Design the long drive member that takes the last axis's motor power through a robot's forearm. Peak torque is 61 N m, at up to about 3,000 rpm.

Zero is the point where the wrist's bevel gear axes cross; positions run rearward in mm.
- Bevel gear, bore 35, from 54 to 77.
- Bearings of 35 bore at 77 to 104 and 1,017 to 1,031.
- A lip seal at 112 to 119 and a sealing ring at 240 to 244, both running on 35.
- Belt pulley, bore 35, from 1,031; a bearing fills its bore from 1,055.

Another shaft of 20 mm runs inside at its own speed. It needs a bush near 555, and a sealing ring 20 × 26 × 4 at the gear end that keeps grease in. From 244 to 1,016.5 a tube of 40 bore turns around both.

Gear and pulley must not slip. 300 a year.

Everything outside runs on 35 mm, so one plain diameter serves from end to end. That allows hollow shafting of hardened steel that arrives ground to k5. It is sawn to 1,000 mm, and only the ends need work.

The bore is 25 mm, which leaves 2.5 mm round the inner shaft and room for its bush. Torsion in the plain tube is 61,000 × 17.5 / 109,000 = 10 N/mm². Whirling matters more: over 913 mm between bearings the bare tube's first critical speed is about 6,300 rpm, twice the running speed. The inner shaft rides along in its bush, and adds 67% to the mass but only 14% to the stiffness. That brings the pair down to about 6,300 × √(1.14 / 1.67) = 5,200 rpm, still 1.7 times the running speed.

Two keyseats, 6 × 20 and 3.5 deep, drive gear and pulley. They leave 1.5 mm of wall, where torsion rises to about 61,000 / (2 × 700 × 1.5) = 29 N/mm². Where the front one overlaps the sealing ring's seat, 26 mm across and 4.5 deep, only 1.0 is left for 2.5 mm. That is the weakest spot, but it lies at the free end, where little of the torque has entered.

Lead-ins of 1.5 mm help bearings and seals over the ends.

The model, in CadQuery:

```python
"""A6 tube."""

import cadquery as cq

ARM_LENGTH = 1025
K5 = 0.01  # onto a shaft that takes a bearing's inner ring
KEY_WIDTH = 6
KEY_LENGTH = 20
KEY_SUNK = 3.5
BULKHEAD = 200
CROSS_Y = 232
LARGE_MITRE_KEY = 66.5
HOLLOW_FROM = 54.5
INNER_SEAL = (26, 4)
PULLEY_LENGTH = 38
PULLEY_KEY = 11.5
PULLEY_SHAFT = 23.5


def keyseats(d, places):
    """Keyseats on the +x side of a shaft along z."""
    return (
        cq.Workplane("YZ", origin=(d / 2 - KEY_SUNK, 0, 0))
        .pushPoints([(0, z) for z in places])
        .slot2D(KEY_LENGTH, KEY_WIDTH, 90)
        .extrude(KEY_SUNK + 1)
    )


APEX_TO_ARM = ARM_LENGTH - CROSS_Y  # the long shafts are measured from the apex of the first bevel pairs
A6_PULLEY = APEX_TO_ARM + BULKHEAD + PULLEY_LENGTH

d = 35
bore = 25
low = HOLLOW_FROM
high = A6_PULLEY + PULLEY_SHAFT
keys = (LARGE_MITRE_KEY, A6_PULLEY + PULLEY_KEY)
lead_in = 1.5

end = cq.Workplane("XY", origin=(0, 0, low))
seat = end.circle(INNER_SEAL[0] / 2).extrude(INNER_SEAL[1] + 0.5)

result = (
    end.circle((d + K5) / 2)
    .extrude(high - low)
    .faces("<Z or >Z")
    .edges()
    .chamfer(lead_in)
    .cut(end.circle(bore / 2).extrude(high - low))
    .cut(seat)
    .faces("<Z")
    .edges(cq.selectors.RadiusNthSelector(0))
    .chamfer(0.3)
    .cut(keyseats(d, keys))
)
```
